Roof of a camera quadcopter; 300,000 a year. Heights are from the seam with the tray below, r from the centre along four diagonals, y across. The tray's rim is an X, 72 mm across the waist, 16.8 at r 95 and 29 round r 116, with an inner lip 0.4 wide, 0.8 high. Its 3.2 mm sockets take 1.4 mm screws from below; their floors are at r 43.7 (+6.5), r 89, y ±4.9 (−1.5) and r 129.5 (−3.2). At r 116 a 4.7 mm tube passes through; at r 104.8 an oval motor cap, 15.2 by 12.6, seats from below at +6.5. The guard's half ring, radius 9.3 to 11.3 round r 116 and only outward of r 119, rests at +5.5, with 3.6 mm posts at its ends, r 119, y ±8.9, on 1.85 mm pegs 2.8 long, and a screw at r 129.5; it passes on 0.15 J bumps. Wires reach +11. Light boards at r 71.2 need holding down: backs at −6.9, rising outward 11.5°. Each motor sheds 2 W.

So many bosses and openings in one thin roof call for an injection moulding, and ABS holds self-tapping screws and takes bumps. The wall is 0.9 mm. Fed at the middle of the crown, the melt runs 130 mm to an arm's tip, 145 wall thicknesses, so I go no thinner. Ribs behind it start at 0.5 mm, so that they don't sink the face. The crossed ones over the light boards fail in this: 18 mm tall, they grow to 0.9 mm at the roof, as thick as the wall, where 0.55 mm is safe. Before the mould is cut, the face needs a raised pip over each cross, 4 mm wide and 0.15 mm high like the crown's beads, to hide the sink.

Spigots of 2.9 mm enter the tray's sockets, and a rebate clears its lip by 0.07 mm. The crown leaves 18 mm inside, well above the wires. The motor cap's hole is 0.04 mm tight a side, while the tube's, at 5.1 mm, leaves about 0.2 mm all round. A step round each pod's tip beds the guard's ring, with 2.0 mm holes for its pegs. Two crossed ribs stop 0.02 mm above each light board.

For the motors' heat, each arm has three 1.5 mm vents a side, and a longer one on each side of the pod. They all draw upward, so the mould needs no side cores.

CAD program (CadQuery, mm):

```python
"""Upper shell. Heights are above the floor that the craft stands on, with the seam at 79.5; each arm is drawn along x, then turned into place."""

import math
import cadquery as cq

WALL = 0.9  # of this roof and of the tray
RIB, RIB_DRAFT = 0.5, 0.55  # of ribs behind a face that shows: thickness at the tip, and draft a side, which thickens tall ones at their root
DRAFT = 2.0  # of the shells at their seam
PIN_DRAFT = 0.75  # of bosses, ribs and cored holes
PINCH = 0.04  # a side, where plastic grips plastic
LEAD = 0.3  # chamfer that leads a peg into its hole
SEAM = 79.5
LIP_W, LIP_H, LIP_PLAY = 0.4, 0.8, 0.07  # the half lap of the shells
ROTOR_R = 116.0
ARMS = {"front right": -135, "front left": -45, "rear left": 45, "rear right": 135}
ARM_ROWS = [
    (0, 25.6, 25.6, 98.7, 0.8, 59.5, 0.72),
    (20, 36, 18.4, 97.8, 0.74, 60.2, 0.67),
    (43, 48, 15, 95.3, 0.66, 62.4, 0.6),
    (64, 66, 11.7, 92.3, 0.64, 66.2, 0.59),
    (84, 85, 9, 89.8, 0.68, 70.3, 0.66),
    (95, 95, 8.4, 88.9, 0.72, 71.7, 0.75),
    (105, 104, 10.9, 88.5, 0.76, 72, 0.82),
    (ROTOR_R, ROTOR_R, 14.5, 88.5, 0.8, 72, 0.85),
]
VENT_R, VENT_PITCH, VENT_W, VENT_IN, VENT_SILL, VENT_SLANT = 54.7, 3.1, 1.5, 10.5, 82.8, 15
POD_VENT, POD_VENT_L, POD_VENT_SLANT = (107.0, 9.8, 83.4), 7.2, 19  # middle of its inner edge on its sill
CROWN_R, CROWN_BEAD = 22.0, 0.15
CROWN_KITE = [(0, -2.5), (3, -7), (0, -15), (-3, -7)]
PILOT = 1.1
BOSS_D = 5.0
SHELL_SPIGOT_D = 2.9
SOCKET_L = 1.5
ROOT_BOSS, NECK_BOSS, TIP_BOSS = (43.7, 0), (89, 4.9), (129.5, 0)
SHELL_BOSSES = [(*ROOT_BOSS, 86.0, 94.3), (*NECK_BOSS, SEAM - SOCKET_L, 87.1), (NECK_BOSS[0], -NECK_BOSS[1], SEAM - SOCKET_L, 87.1), (*TIP_BOSS, 76.3, SEAM + 0.5)]
LENS_R = 71.2
LENS_Z = 71.0
LENS_TILT = 11.5
LENS_WALL = 0.8
LIGHT_T = 0.8
TUBE_HOLE = 5.1
CAP_ROWS = [(88, -11.2, 7.6, 6.3), (91.3, -10.6, 6.7, 5.8), (94.6, -10.3, 6.2, 5.5), (97.8, -10.1, 5.9, 5.3)]  # height, centre, half length, half width
CAP_SEAT = 86.0
GUARD_SEAT = 85.0
GUARD_RING_R = 10.3
GUARD_RING_W = 2.0
GUARD_PEG, GUARD_PEG_D, GUARD_PEG_L, GUARD_POST_D = (3.0, 8.9), 2.0, 2.8, 3.6


def tan(degrees):
    return math.tan(math.radians(degrees))


def pin(x, y, d, tip, root, draft=PIN_DRAFT):
    """A boss, or the core pin of a hole: d across at the height tip, widening to the height root."""
    start, way = cq.Vector(x, y, tip), cq.Vector(0, 0, root - tip)
    length = abs(root - tip)
    if draft:
        return cq.Solid.makeCone(d / 2, d / 2 + length * tan(draft), length, start, way)
    return cq.Solid.makeCylinder(d / 2, length, start, way)


def peg(x, y, d, tip, root, draft=PIN_DRAFT):
    """A pin that points down, with a lead-in at its tip."""
    return cq.Workplane(obj=pin(x, y, d, tip, root, draft)).edges("<Z").chamfer(LEAD).val()


def mouth(x, y, d, face, depth):
    """The lead-in of a hole d across, which runs from the height face toward the height depth."""
    return cq.Solid.makeCone(d / 2 + LEAD, d / 2 - 0.1, LEAD + 0.1, cq.Vector(x, y, face), cq.Vector(0, 0, depth - face))


def pilot(x, y, tip, face):
    """The cored hole in which a screw cuts its thread."""
    return cq.Solid.makeCone(PILOT / 2 - 0.05, PILOT / 2 + 0.01, abs(face - tip), cq.Vector(x, y, tip), cq.Vector(0, 0, face - tip))


def rib(x0, x1, y0, y1, tip, root, draft=PIN_DRAFT):
    """A rectangle at the height tip that widens to the height root."""
    grow = (root - tip) * tan(draft)
    return (
        cq.Workplane(origin=((x0 + x1) / 2, (y0 + y1) / 2, tip))
        .rect(x1 - x0, y1 - y0)
        .workplane(offset=root - tip)
        .rect(x1 - x0 + 2 * grow, y1 - y0 + 2 * grow)
        .loft(ruled=True)
        .val()
    )


def drafted(outline, grow, tip, root, draft=PIN_DRAFT):
    """The wire outline(grow) at the height tip, widening to the height root."""
    ends = ((grow, tip), (grow + abs(root - tip) * tan(draft), root))
    return cq.Solid.makeLoft([outline(g).moved(cq.Location((0, 0, z))) for g, z in ends], True)


def turned(shape, angle):
    return shape.moved(cq.Location((0, 0, 0), (0, 0, 1), angle))


def at_pod(shapes):
    return [shape.moved(cq.Location((ROTOR_R, 0, 0))) for shape in shapes]


def on_arms(shapes):
    return [turned(shape, angle) for angle in ARMS.values() for shape in shapes]


def both_sides(shapes):
    return [*shapes, *(shape.mirror("XZ") for shape in shapes)]


def quarter(edge, crown, fullness, fall=0.0):
    """Control points of a rounded section that leaves its edge with draft and lies flat at its crown."""
    out, rise = cq.Vector(edge.x - crown.x, edge.y - crown.y, 0), (crown.z - edge.z) * fullness
    return [
        edge,
        edge + cq.Vector(0, 0, rise) - out.normalized() * (abs(rise) * tan(DRAFT)),
        crown + (out + cq.Vector(0, 0, out.x * fall)) * fullness,
        crown,
    ]


def tangents(points, steps):
    """Tangents of a line along an arm that never overshoots: square to the waist at its start, along the arm at its end."""
    rates = [(b - a) * (1 / step) for a, b, step in zip(points, points[1:], steps)]
    between = [
        cq.Vector(*[2 * p * q / (p + q) if p * q > 0 else 0 for p, q in zip(a.toTuple(), b.toTuple())])
        for a, b in zip(rates, rates[1:])
    ]
    start = cq.Vector(1, -1, 0).normalized() * math.hypot(rates[0].x, rates[0].y)
    return [start, *between, cq.Vector(rates[-1].x, 0, 0)]


def on_bezier(points, t):
    """The point at t, from 0 to 1, of the curve with these control points."""
    while len(points) > 1:
        points = [a + (b - a) * t for a, b in zip(points, points[1:])]
    return points[0]


def half_section(points):
    """The outline of half an arm: the curve with these control points, closed along the arm's middle and the seam."""
    edge, crown = points[0], points[-1]
    foot = cq.Vector(crown.x, crown.y, SEAM)
    return cq.Wire.assembleEdges([cq.Edge.makeBezier(points), cq.Edge.makeLine(crown, foot), cq.Edge.makeLine(foot, edge)])


def hull(inset=0.0):
    """The X-shaped body above the seam, inset from its outside."""
    seam = [cq.Vector(row[1], row[2], SEAM) for row in ARM_ROWS]
    steps = [(b - a).Length for a, b in zip(seam, seam[1:])]
    spine = [cq.Vector(row[0], 0, row[3] - inset) for row in ARM_ROWS]
    sections = [
        quarter(edge - cq.Vector(-along.y, along.x, 0).normalized() * inset, crown, row[4], fall.z / fall.x)
        for edge, along, crown, fall, row in zip(seam, tangents(seam, steps), spine, tangents(spine, steps), ARM_ROWS)
    ]
    lines = list(zip(*sections))
    ways = [tangents(line, steps) for line in lines]
    ways[-1][0] = cq.Vector(0.3, 0, 0)  # the spines of the four arms cross level
    flank = []
    for i, step in enumerate(steps):
        poles = [
            [p[i], p[i] + w[i] * (step / 3), p[i + 1] - w[i + 1] * (step / 3), p[i + 1]]
            for p, w in zip(lines, ways)
        ]
        curves = [[on_bezier(row, k / 8) for row in poles] for k in range(9)]
        body = cq.Solid.makeLoft([half_section(curve) for curve in curves])
        middle = cq.Vertex.makeVertex(*on_bezier(curves[4], 0.5).toTuple())
        flank.append(min(body.Faces(), key=lambda face: face.distance(middle)))
    end = cq.Solid.revolve(half_section(sections[-1]), [], 180, cq.Vector(ROTOR_R, 0, 0), cq.Vector(ROTOR_R, 0, -1))
    pod = [face for face in end.Faces() if face.geomType() == "REVOLUTION"]
    skin = cq.Shell.makeShell(on_arms([*both_sides(flank), *pod]))
    rim = cq.Wire.assembleEdges([edge for edge in skin.Edges() if abs(edge.positionAt(0.5).z - SEAM) < 1e-5])
    return cq.Solid.makeSolid(cq.Shell.makeShell([*skin.Faces(), cq.Face.makeFromWires(rim)]))


def seam_rebate():
    """The rebate in the upper shell's wall that takes the lip of the lower shell; it stops short of the bosses at the pods' tips."""
    plan = cq.Workplane(obj=hull(WALL - LIP_W - LIP_PLAY)).faces("<Z").val().outerWire()
    lap = cq.Solid.extrudeLinear(plan, [], cq.Vector(0, 0, LIP_H + 0.1))
    return lap.cut(*on_arms([pin(*TIP_BOSS, BOSS_D + 0.2, SEAM - 1, SEAM + 2, 0)]))


def cap_outline(grow, row=CAP_ROWS[0]):
    return cq.Workplane().center(row[1], 0).ellipse(row[2] + grow, row[3] + grow).val()


def guard_bed(grow):
    """The step round the tip of a pod in which the guard's ring lies."""
    outer = GUARD_RING_R + 7
    inner = GUARD_RING_R - GUARD_RING_W / 2 - 0.15 - grow
    x, y = GUARD_PEG
    r = (GUARD_POST_D + 0.3) / 2 + grow  # of the slots round the posts
    far = y + 8
    side = math.sqrt(outer**2 - (x + r) ** 2)

    # where the inner circle meets the round end of a slot
    reach = math.hypot(x, y)
    along = (inner**2 - r**2 + reach**2) / (2 * reach)
    across = math.sqrt(inner**2 - along**2)
    meet_x, meet_y = (along * x + across * y) / reach, (along * y - across * x) / reach

    return (
        cq.Workplane()
        .moveTo(meet_x, -meet_y)
        .threePointArc((inner, 0), (meet_x, meet_y))
        .threePointArc((x, y - r), (x - r, y))
        .lineTo(x - r, far)
        .threePointArc((x, far + r), (x + r, far))
        .lineTo(x + r, side)
        .threePointArc((outer, 0), (x + r, -side))
        .lineTo(x + r, -far)
        .threePointArc((x, -far - r), (x - r, -far))
        .lineTo(x - r, -y)
        .threePointArc((x, r - y), (meet_x, -meet_y))
        .close()
        .val()
    )


def side_vent(width, corner):
    """Stands on its sill and reaches out through the flank."""
    return cq.Workplane(obj=rib(-width / 2, width / 2, 0, 8, 0, 14)).edges().fillet(corner).val()


def upper_windows():
    """What is cut into one arm of the upper shell from above."""
    vents = [
        side_vent(VENT_W, VENT_W / 2 - 0.1).moved(
            cq.Location((VENT_R + k * VENT_PITCH, VENT_IN - 0.55 * k, VENT_SILL), (0, 0, 1), VENT_SLANT)
        )
        for k in (-1, 0, 1)
    ]
    vents.append(side_vent(POD_VENT_L, 0.3).moved(cq.Location(POD_VENT, (0, 0, 1), POD_VENT_SLANT)))
    pod = [
        drafted(guard_bed, 0, GUARD_SEAT, 95),
        drafted(cap_outline, -PINCH, CAP_SEAT - 0.3, 95, 0),  # the motor cover is pressed in from below
        pin(0, 0, TUBE_HOLE, CAP_SEAT - 0.3, 95),
        *both_sides([pin(*GUARD_PEG, GUARD_PEG_D, GUARD_SEAT - GUARD_PEG_L - 0.3, GUARD_SEAT + 1)]),
    ]
    return [*both_sides(vents), *at_pod(pod), pin(*TIP_BOSS, PILOT, SEAM, GUARD_SEAT + 1, 0)]


def guard_mouths():
    return both_sides([mouth(*GUARD_PEG, GUARD_PEG_D + 0.08, GUARD_SEAT, SEAM)])


def lens_place():
    """The seat, in an arm of the tray, of the lens on which a light board lies."""
    return cq.Location((LENS_R, 0, LENS_Z), (0, 1, 0), -LENS_TILT)


def make_upper_shell():
    roof = ARM_ROWS[0][3]

    # two crossed ribs that bear on the back of the light board
    ribs = [rib(LENS_R - x, LENS_R + x, -y, y, LENS_Z - 1, roof, RIB_DRAFT) for x, y in ((1.2, RIB / 2), (RIB / 2, 1.2))]
    above_board = cq.Solid.makeBox(40, 40, 40, cq.Vector(-20, -20, LENS_WALL + LIGHT_T + 0.02)).moved(lens_place())
    hold_down = ribs[0].fuse(ribs[1]).intersect(above_board).clean()

    inside = [
        *(peg(x, y, SHELL_SPIGOT_D, z, roof, RIB_DRAFT) for x, y, z, _ in SHELL_BOSSES[:3]),
        *hold_down.Solids(),
        pin(*TIP_BOSS, BOSS_D - 0.4, SEAM, GUARD_SEAT),
        rib(ROOT_BOSS[0] - RIB / 2, ROOT_BOSS[0] + RIB / 2, -18, 18, 90.5, roof, RIB_DRAFT),
        *both_sides([rib(NECK_BOSS[0] - RIB / 2, NECK_BOSS[0] + RIB / 2, NECK_BOSS[1] + 1, 10, SEAM + LIP_H + 0.5, roof, RIB_DRAFT)]),
        *at_pod([
            drafted(guard_bed, WALL, GUARD_SEAT - WALL, 91),
            drafted(cap_outline, WALL, CAP_SEAT, roof),
            pin(0, 0, TUBE_HOLE + 2 * WALL, CAP_SEAT, roof),
            *both_sides([pin(*GUARD_PEG, GUARD_PEG_D + 2 * WALL, GUARD_SEAT - GUARD_PEG_L - 0.3 - WALL, GUARD_SEAT)]),
        ]),
    ]
    room = hull(WALL / 2).fuse(cq.Solid.makeBox(120, 120, SEAM - 60, cq.Vector(0, 0, 60))).clean()
    fittings = turned(inside[0].fuse(*inside[1:]).clean(), 45).intersect(room).clean()

    kite = cq.Wire.makePolygon([cq.Vector(x, y, 90) for x, y in CROWN_KITE[::-1]], close=True)
    beads = (
        cq.Workplane(origin=(0, 0, 90))
        .circle(CROWN_R + 0.3)
        .circle(CROWN_R - 0.3)
        .extrude(10)
        .intersect(cq.Workplane(origin=(0, 3, 95)).box(60, 20, 20))
        .union(cq.Workplane(obj=cq.Solid.extrudeLinear(kite, kite.offset2D(-0.6), cq.Vector(0, 0, 10))))
        .union(cq.Workplane(origin=(0, 0, 90)).circle(1.7).extrude(10))  # the sprue is trimmed on this pip
        .intersect(cq.Workplane(obj=hull(-CROWN_BEAD)))
    )

    shell = hull().fuse(*beads.solids().vals(), *on_arms([pin(*TIP_BOSS, BOSS_D - 0.2, GUARD_SEAT + 0.5, SEAM)])).clean()
    shell = shell.cut(hull(WALL)).clean()
    shell = shell.cut(seam_rebate()).clean()
    shell = shell.fuse(
        *on_arms([*turned(fittings, -45).Solids(), peg(*TIP_BOSS, SHELL_SPIGOT_D, SHELL_BOSSES[3][2], SEAM + 0.5, RIB_DRAFT)])
    ).clean()
    shell = shell.cut(*on_arms([pilot(x, y, cored, z) for x, y, z, cored in SHELL_BOSSES])).clean()
    shell = shell.cut(*on_arms(upper_windows())).clean()
    shell = shell.cut(*on_arms(at_pod(guard_mouths()))).clean()
    return cq.Workplane(obj=shell)


result = make_upper_shell()
```
